We need the driven roller on which a tree stem runs through a harvester head. Two side rollers press the stem, 80 to 720 mm thick, up against it, and it should keep the stem in the middle.

Datum is the roller's axis at mid-length. Frame walls stand at ±105 mm. A hydraulic motor behind each wall holds the roller on its splined shaft, ISO 14, 8 x 46 x 54. The shafts reach in to 25 mm from the middle, and their collars stand at ±103.5 mm. Fixed knife edges lie 95 mm below the axis. Steel studs, 20 mm high on a 22 mm foot, will be welded on all round the roller, and their tips should stand about 10 mm lower than those edges, so that the stem rolls and doesn't scrape.

Each motor can give 2 kNm. Sand, ice and resin come with the stem. Yearly need: 150.

Two motors drive one roller, so it can hang between their shafts without bearings of its own. Each spline takes 2 kNm on eight flanks, 4 mm high and about 78 mm long: 80 kN / 2,500 mm² = 32 MPa. I use 42CrMo4, turned from hollow bar, with the grooves broached right through from end to end. Its carbon equivalent is about 0.8, so a stud welded on cold would crack off. The roller must be heated to about 300 °C before the studs are welded, and cool slowly afterwards.

The shape is an hourglass. From a 168 mm waist, 30 mm wide, both sides rise at 10° to 194 mm. A stem that wanders climbs the cone and is pushed back. A plain cylinder would let it run against the wall.

The waist follows from the studs. 84 mm of radius and 20 mm of stud reach about 105 mm, which is 10 mm past the knife edges.

At 206 mm the roller is 0.5 mm short of each collar, and 2 mm clear of each wall. A 13 mm cylindrical land finishes each end.

The part in CadQuery (millimetres):

```python
"""Centre roller. An hourglass that centres the stem, splined to both motors."""

import math
import cadquery as cq

CENTRE_HALF = 103
CENTRE_WAIST = 15
CENTRE_LAND = 13
CENTRE_R = 84
CENTRE_CONE = 10
SPLINES = 8
SPLINE_BORE = 46
SPLINE_D = 54
SPLINE_W = 9


def tan(angle):
    return math.tan(math.radians(angle))


def splines(play=0):
    """The teeth of an ISO 14 shaft, or the grooves of its hub."""
    x0, x1 = SPLINE_BORE / 4, SPLINE_D / 2 - 2 * play
    return cq.Workplane("XY").polarArray((x0 + x1) / 2, 0, 360, SPLINES).rect(x1 - x0, SPLINE_W - play)


rim = CENTRE_HALF - CENTRE_LAND
end = CENTRE_R + (rim - CENTRE_WAIST) * tan(CENTRE_CONE)
half = [(CENTRE_R, CENTRE_WAIST), (end, rim), (end, CENTRE_HALF), (SPLINE_BORE / 2, CENTRE_HALF)]
roller = (
    cq.Workplane("XZ")
    .polyline(half + [(r, -z) for r, z in reversed(half)])
    .close()
    .revolve(360, (0, 0), (0, 1))
    .faces("<Z or >Z")
    .edges()
    .chamfer(1)
    .cut(splines().extrude(CENTRE_HALF, both=True))
)

result = roller
```
